A bench centrifuge uses the same pin twice, as the hinge of its lid and as the pivot of two switch levers, which makes 40,000 a year. From its entry face, the lid's pin crosses plastic lugs at 0 to 9 and 46 to 55 mm, lid knuckles at 10.25 to 22.25 and 32.75 to 44.75 mm, an O-ring of 2.5 mm bore in each gap and a spring of 4.4 mm bore at mid-length; the levers' pin crosses fixed walls at 0 to 4, 14.2 to 15.7, 39.3 to 40.8 and 51 to 55 mm, levers at 4.3 to 13.9 and 41.1 to 50.7 mm, and a sliding latch's 2.8 mm high slot at mid-length. Fixed holes are 2.6 mm and turning ones 2.7 mm; each pin enters from one side and must stay put; the lid's bears up to 160 N across it at each knuckle and is wiped with 70% ethanol.

The lid's load decides the steel. Taken at the middles of lug and knuckle, 11.75 mm apart, 160 N bends a 2.5 mm shank with 160 x 11.75 / 1.53 = about 1,200 MPa. The plastic bears mostly near the gap, so the true stress is lower, but soft stainless yields at only 200 to 350 MPa. I choose 420, which hardens to well over 1,200 and stands the ethanol.

The shank has 0.1 mm of play in the fixed holes and 0.2 mm in the turning ones, so it slides in by hand. Only a 2.7 mm knurl under the head grips, in the first 2.6 mm hole. It is 4 mm long, because the first lever starts at 4.3 mm and its 2.7 mm bore would bind on it.

A 4 mm head stops the pin, whose 55 mm then end flush with the far face. The tip tapers to 1.5 mm to find each next hole and O-ring. At 40,000 a year, heading from wire forms head and point in one blow with hardly any waste.

CAD program (OpenSCAD, mm):

```openscad
// Hinge pin. Of the lid, and of the switch levers. It slides in point first, and only the knurl under its head grips.

$fn = 96;

PIN_D = 2.5;
PIN_L = 55;
PIN_HEAD_D = 4;
PIN_HEAD_H = 0.8;
KNURL_D = 2.7;
KNURL_L = 4;

PIN = [
    [0, -PIN_HEAD_H],
    [PIN_HEAD_D / 2, -PIN_HEAD_H],
    [PIN_HEAD_D / 2, 0],
    [KNURL_D / 2, 0],
    [KNURL_D / 2, KNURL_L - 0.4],
    [PIN_D / 2, KNURL_L],
    [PIN_D / 2, PIN_L - 1],
    [PIN_D / 2 - 0.5, PIN_L],
    [0, PIN_L]
];

rotate_extrude()
    polygon(PIN);
```
